A small toy drive starts with a worm on the motor's shaft, and the drive must stand still when the power is off. The shaft is 2 mm thick, knurled, and ends 1.5 mm past the centre line of the mating gear; the motor's front is 7.5 mm on the other side of that line, with a bearing boss 1.6 mm high. The gear is nylon with 18 straight teeth of module 0.5, 2.8 mm wide, and its axis crosses the shaft's at a distance of 7 mm. The shaft runs at 10,500 rpm in grease with 0.7 mN m, 1.6 at peak. When a child forces the wheels, the gear pushes along the shaft with up to 6 N in either direction. Two drives in each of 60,000 toys a year make 120,000 worms.

Standing still without power calls for a shallow thread. With one start of module 0.5 the lead is 1.57 mm. The gear's pitch radius is 4.5 mm, which leaves 2.5 for the worm, so the lead is a tenth of the pitch circumference and the pair locks once friction exceeds about 0.1.

Acetal runs well against the nylon gear, and injection moulding forms the thread in a tool that parts along the axis, while a slide draws the bore. The worm is 6 mm across and 9.5 long, about six turns, and stays 1.15 mm clear of the motor's boss.

The bore is 1.96 mm, a press fit on the knurled shaft. It is blind and 6.25 mm deep, so the shaft bottoms in it and sets the worm's place; thrust towards the motor goes straight into the shaft's end. About 0.9 mm of wall is left under the thread. The thread's gaps are cut wide for a backlash of 0.15 mm with the gear.

The part in build123d (millimetres):

```python
"""Worm."""

import math
from functools import cache
from typing import NamedTuple
from build123d import *

class Moulding(NamedTuple):
    """A moulded piece by the steel that forms it."""
    skin: Part  # the cavity's side
    room: Part = None  # what the core takes out of it
    sunk: tuple = ()  # wells that pins of the cavity take out
    drawn: tuple = ()  # (what a slide takes out, the way it draws)


MODULE = 0.5
BACKLASH = 0.05
WORM_WHEEL = 18
PINION = 12
MIDDLE_WHEEL = 26
WORM_R = 2.5
WORM_L = 9.5
WHEEL_D = 26
AXLE_AT = (29, WHEEL_D / 2)
MIDDLE_AT = (AXLE_AT[0] - 8, AXLE_AT[1] + 6)
WORM_GEAR_AT = (MIDDLE_AT[0] - MODULE * (PINION + MIDDLE_WHEEL) / 2, MIDDLE_AT[1])
MOTOR_AT = (WORM_GEAR_AT[0] - MODULE * WORM_WHEEL / 2 - WORM_R, 26.5)
PIN_D = 2
MOTOR_SHAFT = 9


def tan(degrees):
    return math.tan(math.radians(degrees))


def turned(profile, axis="z", at=(0, 0, 0)):
    """A profile of (radius, place along the axis) revolved; it closes on the axis unless it is a ring."""
    way, out = {"x": (Vector(1, 0, 0), Vector(0, 1, 0)), "y": (Vector(0, 1, 0), Vector(1, 0, 0)), "z": (Vector(0, 0, 1), Vector(1, 0, 0))}[axis]
    return Solid.revolve(Face(Wire.make_polygon([Vector(at) + out * r + way * h for r, h in profile])), 360, Axis(at, way))


def rod(d, start, end, axis, at=(0, 0, 0)):
    return turned([(0, start), (d / 2, start), (d / 2, end), (0, end)], axis, at)


@cache
def moulded(tool):
    with BuildPart() as piece:
        add(tool.skin)
        for hollow in ([tool.room] if tool.room else [], list(tool.sunk), [shape for shape, way in tool.drawn]):
            if hollow:
                add(hollow, mode=Mode.SUBTRACT)
    return piece.part


@cache
def worm_tool():
    """One start, right-handed, along x from its middle; there the thread's gap faces +y. The motor's shaft bottoms in its bore."""
    lead, tip, root = math.pi * MODULE, WORM_R + MODULE, WORM_R - 1.25 * MODULE
    gap = lambda r: lead / 4 + BACKLASH + (r - WORM_R) * tan(20)
    with BuildPart() as groove:
        with BuildSketch(Plane.XZ):
            Polygon((root, -gap(root)), (tip + 0.1, -gap(tip + 0.1)), (tip + 0.1, gap(tip + 0.1)), (root, gap(root)), align=None)
        sweep(path=Edge.make_helix(lead, lead, WORM_R), is_frenet=True)
    with BuildPart() as blank:
        Cylinder(tip, WORM_L, rotation=(0, 0, 37))
        for k in range(-4, 4):
            add(groove.part.moved(Pos(0, 0, k * lead)), mode=Mode.SUBTRACT, clean=False)
    with BuildPart() as worm:
        add(blank.part.moved(Location(Plane((0, 0, 0), (0, 1, 0), (1, 0, 0)))), clean=False)
    return Moulding(worm.part, drawn=((rod(PIN_D - 0.04, MOTOR_AT[1] - MOTOR_SHAFT - WORM_GEAR_AT[1], 30, "x"), "+X"),))


result = moulded(worm_tool())
```
